Until a reducer is installed, each end of its hollow output shaft needs closing against dust and knocks. The bore is 25 H8 with a 0.6 mm lead-in, and a keyway 8 mm wide runs out through the end, reaching 15.8 mm from the axis; the shaft's flat end face is 38.9 mm across, with a rubber lip seal running just behind its edge. The closure must go in by hand at any angle, stay put during transport and come out without marking the ground bore, and 40,000 are needed a year.

Soft LDPE cannot mark a ground bore, and at 40,000 a year a mould is the cheap way to shape it.

- **Head.** At 36.5 mm across it covers the keyway, whose corners lie at 32.6 mm across, and stays inside the 38.9 mm end face, clear of the seal.
- **Grip.** The cup is 24.8 mm across, so it slides in freely. Six small ribs stand out to 25.3 mm and crush in the bore, which takes up its tolerance with little force.
- **Any angle.** The keyway spans about 37° of the bore and the ribs are 60° apart. At most one rib falls into it, and five still hold.
- **Moulding.** Walls are 1.2 to 1.3 mm, with draft inside and out. The cup is 6 mm deep and open to the outside, and its closed bottom hides the gate.

The model, in CadQuery:

```python
"""Transit plug."""

from math import radians, tan
import cadquery as cq

DRAFT = 1.5
BORE_D = 25
PLUG_D, PLUG_WALL, PLUG_DEPTH = 36.5, 1.2, 6
PLUG_PLAY, PLUG_RIBS, PLUG_RIB_R, PLUG_GRIP = 0.2, 6, 0.6, 0.3  # the cup has play, and its ribs crush in the bore


def lean(depth, angle=DRAFT):
    return depth * tan(radians(angle))


def turned(*profile):
    """A solid about z through (radius, z) points; a third number rounds that corner."""
    points = [p[:2] for p in profile]
    section = cq.Sketch().polygon(points + points[:1])
    for r, z, blend in (p for p in profile if len(p) == 3):
        section = section.reset().vertices(cq.selectors.NearestToPointSelector((r, z, 0))).fillet(blend)
    return cq.Workplane("XZ").placeSketch(section.reset()).revolve(360, (0, 0, 0), (0, 1, 0))


r, w = (BORE_D - PLUG_PLAY) / 2, PLUG_WALL
rib = turned((0, 0), (PLUG_RIB_R, 0), (PLUG_RIB_R - 0.04, 2 - PLUG_DEPTH), (0.2, 1 - PLUG_DEPTH), (0, 1 - PLUG_DEPTH))
ribs = (
    cq.Workplane("XY")
    .polarArray((BORE_D + PLUG_GRIP) / 2 - PLUG_RIB_R, 0, 360, PLUG_RIBS)
    .eachpoint(lambda loc: rib.val().moved(loc))
)
plug = turned((0, -PLUG_DEPTH), (r - lean(PLUG_DEPTH, 0.5), -PLUG_DEPTH, 1), (r, 0, 0.4), (PLUG_D / 2, 0), (PLUG_D / 2 - lean(w), w, 0.4),
              (r - w, w, 0.4), (r - w - lean(PLUG_DEPTH), w - PLUG_DEPTH, 0.5), (0, w - PLUG_DEPTH))

result = plug.union(ribs)
```
